An infrared sensor of 5 g looks forward through the front window of an indoor parcel robot, and this part hangs it from the plastic deck. Two bosses under the deck take 2.9 mm tapping screws from below, 20 mm apart across the robot; from the middle between them, at their lower faces, the sensor's mounting face lies 14 mm ahead and its axis 22 mm down. The sensor has two ears, 37 mm apart and 45 mm over their ends, for M3 screws from the front, and it must keep its aim through knocks and rough transport; 2,000 are needed a year.

The two mounting faces stand at right angles, so one bend in a strip of sheet joins them. It is laser cut from 2 mm 5052 aluminium, which takes the bend without cracking and needs no tool at this volume.

The bracket is 48 mm wide, so the sensor's ears, 45 mm over their ends, are backed fully. The upper leg carries two 3.4 mm holes for the deck screws and lies flat on both bosses, which keeps the sensor from turning.

The front leg hangs down past the sensor's axis by 9 mm. Its two holes are 4.2 mm, for pressed-in M3 nuts. Two millimetres of sheet would give only four turns of thread, and a loose nut could drop into the robot when the sensor is changed. These holes are drilled in a jig, because pressed nuts need a close fit. The free corners are rounded to 3 mm.

The part in CadQuery (millimetres):

```python
"""Sensor bracket. The front is at -X and z is up. The origin lies on the upper leg's underside, where the bend starts: 10 mm ahead of the middle between the bosses and 2 mm below their lower faces.
The places of sensor and bosses are given in the robot, with x from the wheels' axle and z from the floor."""

import cadquery as cq

SHEET_T = 2
BEND_R = 2
CLINCH_NUTS = {3: (4.2, 6.3, 1.5), 4: (5.4, 7.9, 2), 6: (8.7, 11, 4)}  # hole, body and height
SENSOR_X, SENSOR_Z, SENSOR_EARS, SENSOR_BOSSES, SENSOR_BOSS_Z = -214, 91, 37, [(-200, -10), (-200, 10)], 113
SENSOR_BRACKET_W, SENSOR_BRACKET_TOP, SENSOR_BRACKET_LEG = 48, 17, 27

SENSOR_BEND_X = SENSOR_X + BEND_R + SHEET_T
SENSOR_DROP = SENSOR_BOSS_Z - SHEET_T - SENSOR_Z

bracket = (
    cq.Workplane("XZ")
    .moveTo(SENSOR_BRACKET_TOP, 0)
    .lineTo(SENSOR_BRACKET_TOP, SHEET_T)
    .lineTo(0, SHEET_T)
    .tangentArcPoint((-BEND_R - SHEET_T, -BEND_R), relative=False)
    .lineTo(-BEND_R - SHEET_T, -BEND_R - SENSOR_BRACKET_LEG)
    .lineTo(-BEND_R, -BEND_R - SENSOR_BRACKET_LEG)
    .lineTo(-BEND_R, -BEND_R)
    .tangentArcPoint((0, 0), relative=False)
    .close()
    .extrude(SENSOR_BRACKET_W / 2, both=True)
    .edges("(|Z and >X) or (|X and <Z)")
    .fillet(3)
)

bracket = (
    bracket.faces(">Z")
    .workplane(origin=(0, 0, 0))
    .pushPoints([(x - SENSOR_BEND_X, y) for x, y in SENSOR_BOSSES])
    .hole(2 * 1.7)
)

bracket = (
    bracket.faces("<X")
    .workplane(origin=(0, 0, -SENSOR_DROP))
    .pushPoints([(s * SENSOR_EARS / 2, 0) for s in (-1, 1)])
    .hole(CLINCH_NUTS[3][0])
)

result = bracket
```
